This long shaft drives the bevel pinion that bends a robot's wrist, at 1.3 N m and up to 4,125 rpm, with a 10 mm rod turning at its own speed inside it. From a step in the pinion's bore, measured rearward: the pinion (20 mm bore, M4 set screw at 4.5 mm, keyway to 13.5 mm), bearings of 20 mm bore at 13.5 to 22.5 and 118.5 to 127.5 mm, a belt pulley at 740.5 to 757.5 mm and a last bearing to 766.5 mm. A 20 mm lip seal runs on it between the second bearing and the pulley. The rod needs a seal of 14 × 3 mm at the front, a needle bearing of 14 × 14 mm at the rear, and two 13 mm guides between. Keys 3 × 3 × 10 mm; oil at the front; 800 a year.

Speed over length is the risk here. Between the second and the last bearing lie 639 mm, where a 20 × 13 mm tube with the rod's weight inside whirls at about 6,000 rpm. That clears 4,125 rpm, and the 13 mm bore is what the rod's guides need.

I start from hollow shaft steel, hardened and ground, so the seal's track is ready as bought. The tube is 769 mm long. Its bore opens to 14 mm for 4 mm at the front, for the seal, and for 14 mm at the rear, where the needle bearing is pressed in.

Three circlip grooves fix the second bearing, the pulley's front and the last bearing's rear. From the front end to the first groove, and under the pulley and the last bearing, the outside is 0.03 mm smaller, so that the bearings can be set in retaining compound. Two keyseats, 1.8 mm deep, carry the torque of pinion and pulley. A flat opposite the front one takes the pinion's set screw.

The model, in CadQuery:

```python
"""A5 shaft."""

import cadquery as cq

FOREARM = 670
PRESS = 0.03
BOND = 0.03

BEARINGS = {6201: (12, 32, 10), 6800: (10, 19, 5), 6809: (45, 58, 7), 6900: (10, 22, 6), 6901: (12, 24, 6), 6904: (20, 37, 9), 6906: (30, 47, 9)}
PULLEY_FACE = 11.5
PULLEY_FLANGE = 1.5
A5_BELT_X = -115.5
A5_REAR_BEARING = -117

KEY = (3, 10)
A5_TUBE = (20, 13)
A5_PULLEY_LENGTH = 2.5 + PULLEY_FLANGE + PULLEY_FACE + A5_BELT_X - A5_REAR_BEARING
A5_BEARINGS = (-157, -52)
MITRE_BACK, SHIM, FLAT, KEY_DEPTH = 24, 0.5, 0.8, 1.8
A6_FRONT_BEARING = MITRE_BACK + SHIM
A5_SHAFT_FRONT = -A6_FRONT_BEARING - BEARINGS[6800][2]
A5_REAR = A5_SHAFT_FRONT + FOREARM
A5_SHAFT_LONG = A5_REAR - A5_REAR_BEARING + BEARINGS[6904][2] + 2.5
A5_PINION_SCREW = -34
A5_PINION_KEY = -36.5
A5_PULLEY_AT = A5_REAR - A5_REAR_BEARING - A5_PULLEY_LENGTH
CIRCLIPS = {20: (19, 24.2, 1.2), 30: (28.6, 35, 1.5)}
A5_CLIPS = [(A5_SHAFT_FRONT - A5_BEARINGS[0], 1), (A5_PULLEY_AT, -1), (A5_PULLEY_AT + A5_PULLEY_LENGTH + BEARINGS[6904][2], 1)]
ROD_SEAT = 14
ROD_SEAL = 3
ROD_NEEDLES = 14
CHAMFER = 0.3


def grooved(d, *grooves):
    """The outside of a tube through its grooves; each is a circlip's place and whether the tube is turned down, for retaining compound, before and after it."""
    corners = []
    for (face, way), before, after in grooves:
        root, _, thickness = CIRCLIPS[d]
        low, high = sorted((face, face + way * (thickness + 0.1)))
        corners += [((d - BOND * before) / 2, low), (root / 2, low), (root / 2, high), ((d - BOND * after) / 2, high)]
    return corners


outer = (A5_TUBE[0] - BOND) / 2
needle_seat = (ROD_SEAT - PRESS) / 2
A5_SHAFT = [
    (ROD_SEAT / 2, 0),
    (outer - CHAMFER, 0),
    (outer, CHAMFER),
    *grooved(A5_TUBE[0], (A5_CLIPS[0], True, False), (A5_CLIPS[1], False, True), (A5_CLIPS[2], True, True)),
    (outer, A5_SHAFT_LONG - CHAMFER),
    (outer - CHAMFER, A5_SHAFT_LONG),
    (needle_seat + CHAMFER, A5_SHAFT_LONG),
    (needle_seat, A5_SHAFT_LONG - CHAMFER),
    (needle_seat, A5_SHAFT_LONG - ROD_NEEDLES),
    (A5_TUBE[1] / 2, A5_SHAFT_LONG - ROD_NEEDLES),
    (A5_TUBE[1] / 2, ROD_SEAL + 1),
    (ROD_SEAT / 2, ROD_SEAL + 1),
]
A5_KEYS = (A5_SHAFT_FRONT - A5_PINION_KEY, A5_PULLEY_AT + A5_PULLEY_LENGTH / 2)

shaft = cq.Workplane("XZ").polyline(A5_SHAFT).close().revolve(360, (0, 0, 0), (0, 1, 0))

# A flat toward +x, for a set screw
flat = (
    cq.Workplane("YZ", origin=(A5_TUBE[0] / 2 - FLAT, 0, A5_SHAFT_FRONT - A5_PINION_SCREW))
    .rect(32, 7)
    .extrude(3)
)

keyseats = (
    cq.Workplane("YZ", origin=(-(A5_TUBE[0] / 2 - KEY_DEPTH), 0, 0))
    .pushPoints([(0, z) for z in A5_KEYS])
    .slot2D(KEY[1], KEY[0], 90)
    .extrude(-3)
)

result = shaft.cut(flat).cut(keyseats)
```
